Reinforcement is needed for the outer resin wall of a 10 kV transformer coil, which is cast under vacuum. It goes on over the finished winding.

- Winding: 420 x 640 mm outside, corners R120, reaching 350 mm above and below its middle.
- The casting's surface lies at least 10 mm outside the winding; its ends are 410 mm above and 390 mm below the middle.
- Copper strips 7.9 mm wide are brazed to the front of the winding, and eight of them rise outward through the wall. Seen from the front, the centres of these places (right, up from the middle) are: (0, ±348), (0, ±210), (32, 69), (32, 36), (-32, -36), (2, -65), (50, 9) and (-53, -14) mm. They are 13.5 to 28 mm long; the last three lean 16°: left, right, left.
- Resin must fill everything, as trapped air would discharge.
- The wall must not crack, with the copper at up to 140 °C.
- Yearly need: 900.

The resin sets hot and shrinks more than the copper inside as it cools, which puts the outer wall in tension all the way round, most of all when the coil is cold. I wrap dry glass mesh round the whole winding, where it can take that tension, and the casting resin soaks through it.

The wrap is 3 thick and lies directly on the winding, so at least 7 of resin remains outside it and no glass shows at the surface. It is 750 high and passes each end of the winding by 25.

The brazed places would hold the mesh off the copper, so a hole is cut at each of the ten, 3 mm larger all round than the copper there. That makes them 14 wide and about 20 to 34 long. The strips that lead outward are drawn through before their terminals go on, so the holes needn't pass a terminal. Down the front's middle line the holes take about 133 of the 750, which leaves 82% of the glass unbroken there.

The part in build123d (millimetres):

```python
"""Outer mesh. Its lower end lies on z = 0, so the winding's middle is at z = 375; the front looks toward -y."""

import math
from build123d import *

INCH = 25.4
SIDES = (-1, 1)
MID = 390  # the windings' middle, above the coil's underside
HV_OUTSIDE = (220, 330, 130)
PANEL_Y = 360
HV_COVER = 10
MESH_T = 3
MESH_H = 750
MESH_CLEAR = 3  # the outer mesh runs all round, and is pierced only at each crossover and each tail's foot, that far from it
MIDDLE_GAP = 24
TAP_COIL_H = 23
TAP_COIL_GAP = 6
SECTION_H = 130
SECTION_GAP = 20
TAP_COIL_FROM = [MIDDLE_GAP / 2 + k * (TAP_COIL_H + TAP_COIL_GAP) for k in (0, 1)]
SECTION_FROM = [TAP_COIL_FROM[-1] + TAP_COIL_H + TAP_COIL_GAP + k * (SECTION_H + SECTION_GAP) for k in (0, 1)]
WINDING_Y, WINDING_END = HV_OUTSIDE[1] - HV_COVER, SECTION_FROM[-1] + SECTION_H
TERMINAL_SPAN = 580
TERMINALS = [(0, MID + s * TERMINAL_SPAN / 2) for s in (1, -1)]
TAP_SPAN, TAP_STEP = 64, 35  # between the two columns of tap terminals, and in height from each tap to the next
TAPS = [((-1) ** k * TAP_SPAN / 2, MID + (2.5 - k) * TAP_STEP) for k in range(6)]  # right: upper half of the winding
TERMINAL_BOSS, TAP_BOSS = (45, 35, 38), (38, 30, 18)  # root, tip, height
INSERT_PROUD = 2
TERMINAL_INSERT, TAP_INSERT = (INCH, 40, 12, 24), (0.875 * INCH, 28, 10, 16)  # across, long, thread, its depth
TERMINAL_Y = PANEL_Y + TERMINAL_BOSS[2] + INSERT_PROUD
TAP_Y = PANEL_Y + TAP_BOSS[2] + INSERT_PROUD
TAIL_W, TAIL_T, TAIL_R, TAIL_HEAD = 5 * INCH / 16, 2, 3.5, 14  # flat copper wire, lapped and brazed
END_LAP, FOOT_SPARE = 4, 5  # a foot laps the end turn and no other; the rest of it lies over the gap beside the coil
CRANK_LEAN, CRANK_LIFT = 16, 15  # tails that pass over other turns
TAP_TAILS = (("Tap tail", 180, (3, 2)), ("Long cranked tail", 180 + CRANK_LEAN, (-3, -2)), ("Tap tail", 0, (2, 1)),
             ("Tap tail", 180, (-2, -1)), ("Short cranked tail", -CRANK_LEAN, (1,)), ("Cranked tail", CRANK_LEAN, (-1,)))
TAIL_TOP, LINE_RISE, TAP_RISE = TAIL_HEAD / 2, TERMINAL_Y - TERMINAL_INSERT[1] - WINDING_Y, TAP_Y - TAP_INSERT[1] - WINDING_Y
END_FOOT, JOINT_FOOT, CROSSOVER_L = END_LAP + FOOT_SPARE, TAP_COIL_GAP + 2 * END_LAP, SECTION_GAP + 2 * END_LAP
TAILS = {"Line tail": (LINE_RISE, WINDING_END - END_LAP - TERMINAL_SPAN / 2, END_FOOT, 0),
         "Tap tail": (TAP_RISE, TAP_COIL_FROM[0] + TAP_COIL_H - END_LAP - TAP_STEP / 2, JOINT_FOOT, 0),
         "Short cranked tail": (TAP_RISE, 1.5 * TAP_STEP + MIDDLE_GAP / 2 - FOOT_SPARE, END_FOOT, CRANK_LEAN),
         "Cranked tail": (TAP_RISE, 2.5 * TAP_STEP - MIDDLE_GAP / 2 - END_LAP, END_FOOT, CRANK_LEAN),
         "Long cranked tail": (TAP_RISE, 1.5 * TAP_STEP + TAP_COIL_FROM[1] + TAP_COIL_H - END_LAP, JOINT_FOOT, CRANK_LEAN)}


def ring(outline, inner, outer):
    """The band between two offsets of a coil's plan outline."""
    w, d, r = outline
    with BuildSketch() as band:
        RectangleRounded(2 * (w + outer), 2 * (d + outer), r + outer)
        RectangleRounded(2 * (w + inner), 2 * (d + inner), r + inner, mode=Mode.SUBTRACT)
    return band.sketch


def shell(outline, inner, outer, height):
    with BuildPart() as wound:
        extrude(ring(outline, inner, outer), amount=height)
    return wound.part


def tail_path(kind):
    """The middle line (y, z) of a strip whose head lies under its insert and whose foot lies on z = 0; on a long way there it runs clear over the turns."""
    rise, start, foot, lean = TAILS[kind]
    heel, toe = (along / math.cos(math.radians(lean)) for along in (start, start + foot))
    drop, top = heel - TAIL_R, rise - TAIL_T / 2
    way = [(TAIL_TOP, top), (TAIL_TOP, CRANK_LIFT), (drop, CRANK_LIFT)] if drop > TAIL_HEAD else [(drop, top)]
    return [(-TAIL_TOP, top), *way, (drop, TAIL_T / 2), (toe, TAIL_T / 2)]


def facing(side, x, y, z, turn=0):
    """A place y from the middle plane, at the front (side -1) or rear (1); its z looks outward and its y up."""
    return Plane((x, side * y, z), x_dir=(-side, 0, 0), z_dir=(0, side, 0)).location * Rot(0, 0, turn)


def front(x, y, z, turn=0):
    return facing(-1, x, y, z, turn)


CROSSOVER_AT = [front(0, WINDING_Y, MID + half * (SECTION_FROM[1] - SECTION_GAP / 2)) for half in SIDES]
MESH_AT = Pos(0, 0, MID - MESH_H / 2)
LINE_TAIL_AT = [front(x, WINDING_Y, z, heading) for (x, z), heading in zip(TERMINALS, (0, 180))]
TAP_TAIL_AT = [front(x, WINDING_Y, z, heading) for (x, z), (_, heading, _) in zip(TAPS, TAP_TAILS)]
TAIL_KINDS = ["Line tail"] * len(TERMINALS) + [kind for kind, *_ in TAP_TAILS]

laps = [(at, CROSSOVER_L) for at in CROSSOVER_AT]
for kind, at in zip(TAIL_KINDS, LINE_TAIL_AT + TAP_TAIL_AT):
    *_, (drop, _), (toe, _) = tail_path(kind)
    heel = drop - TAIL_T / 2
    laps.append((at * Pos(0, (heel + toe) / 2), toe - heel))
with BuildPart() as mesh:
    add(shell(HV_OUTSIDE, -HV_COVER, MESH_T - HV_COVER, MESH_H))
    for at, length in laps:
        with Locations(MESH_AT.inverse() * at):
            Box(TAIL_W + 2 * MESH_CLEAR, length + 2 * MESH_CLEAR, 4 * MESH_T, mode=Mode.SUBTRACT)

result = mesh.part
```
